Warm air from a benchtop refrigeration unit leaves partly through its back. We need the panel that closes that side. Heights are above the tray, sideways positions from the centre, and depths forward from the panel's outer face.

- The tray below has M4 clearance holes at 0 and ±208 mm, 12.8 mm deep.
- The cover is 463.6 mm wide inside, and its underside is 293.8 mm up. Its rear lip lies on the panel's outer face down to 273 mm, and is held by M4 screws at 0 and ±180 mm, 281 mm up.
- A foam air duct inside begins 22.8 mm deep, along one side.
- The mains cord's M16 gland sits 39 mm up, 190 mm to the left seen from behind.
- A 200 mm fan moves the air. The panel should not throttle it, even with the cabinet's other outlet covered.
- No opening may admit a 12.5 mm ball.
- Earthed through its screws; room air, occasional damp.
- Yearly need: 200.

A fan 200 mm across sweeps π/4 × 200² = 31,400 mm². The panel has 17 × 35 slots of 20 × 3 mm, which open 35,700 mm², more than the fan itself, even if this is the only outlet. At 3 mm wide they keep fingers out.

So many equal slots suit a turret punch, which makes each with one tool. The webs between them are 3.7 and 2.85 mm, over twice the 1.2 mm sheet, so they survive the punching. The field ends 6 mm below the cover's lip, which therefore blocks none of it.

DC01 steel bends easily and is powder coated against damp. Four lips, 22 mm deep, stiffen the thin sheet and stop 0.8 mm short of the air duct. The lower lip stands on the tray. It and the face have 5.4 mm holes for M4 clinch nuts, since 1.2 mm of sheet is too thin to tap. The nuts are pressed into the bare steel before coating, and their threads are kept free of powder, because the coat insulates and the panel is earthed through its screws.

The panel is 462 mm wide, 0.8 mm clear of the cover on each side. The 2.9 mm gap above it is hidden by the cover's lip.

The model, in CadQuery:

```python
"""Rear panel, seen from behind: its outer face is on z = 0, x runs to the right and y up from the floor.

The tray's top is at y = DECK, 27 mm up. REAR_SCREWS and GLAND_AT are places in the cabinet,
whose x runs the other way and whose depth counts from the front; the outer face is at depth REAR.
"""

import cadquery as cq

DEPTH = 580
TOP = 322
THIN, THICK, BEND_R = 1.2, 2, 2  # the cabinet's sheets, and the inside radius of every bend
FOOT_H = 25
DECK = FOOT_H + THICK
SEAL_T = 5
SEAL_PRESS = 2.1
PANEL_W, PANEL_TOP, PANEL_LIP = 462, TOP - THIN + SEAL_PRESS - SEAL_T, 22
REAR = DEPTH - THIN
SLOT, SLOT_PITCH = (20, 3), (23.7, 5.85)
REAR_SLOTS, REAR_SLOTS_AT = (17, 35), (0, 193)
CLINCH_M4 = 5.4
REAR_SCREWS = [(x, 566) for x in (-208, 0, 208)]
LIP_SCREWS = [(x, 308) for x in (-180, 0, 180)]
GLAND_AT = (190, 66)


def folded(width, length, lip, t):
    """Sheet with its face on z = 0, running along y, with a lip bent down at either side."""

    def block(w, h, r):
        return (
            cq.Workplane("XY", origin=(0, 0, -lip))
            .box(w, length, h, centered=(True, True, False))
            .edges("|Y and >Z")
            .fillet(r)
        )

    return block(width, lip, BEND_R + t).cut(block(width - 2 * t, lip - t, BEND_R))


def pan(width, y0, y1, lip, t):
    """A sheet with its face on z = 0 and four lips turned down."""
    r = BEND_R + t
    sides = folded(width, y1 - y0 - 2 * r, lip, t)
    ends = folded(y1 - y0, width - 2 * r, lip, t).rotate((0, 0, 0), (0, 0, 1), 90)
    return sides.union(ends).translate((0, (y0 + y1) / 2, 0))


lip_holes = cq.Workplane("XY").pushPoints(LIP_SCREWS).circle(CLINCH_M4 / 2).extrude(-4)
gland_hole = cq.Workplane("XY").center(-GLAND_AT[0], GLAND_AT[1]).circle(16.2 / 2).extrude(-4)
rear_holes = (
    cq.Workplane("XZ", origin=(0, DECK, 0))
    .pushPoints([(-x, y - REAR) for x, y in REAR_SCREWS])
    .circle(CLINCH_M4 / 2)
    .extrude(-4)
)
slots = (
    cq.Workplane("XY")
    .center(*REAR_SLOTS_AT)
    .rarray(*SLOT_PITCH, *REAR_SLOTS)
    .rect(*SLOT)
    .extrude(-2)
)

result = (
    pan(PANEL_W, DECK, PANEL_TOP, PANEL_LIP, THIN)
    .cut(lip_holes)
    .cut(gland_hole)
    .cut(rear_holes)
    .cut(slots)
)
```
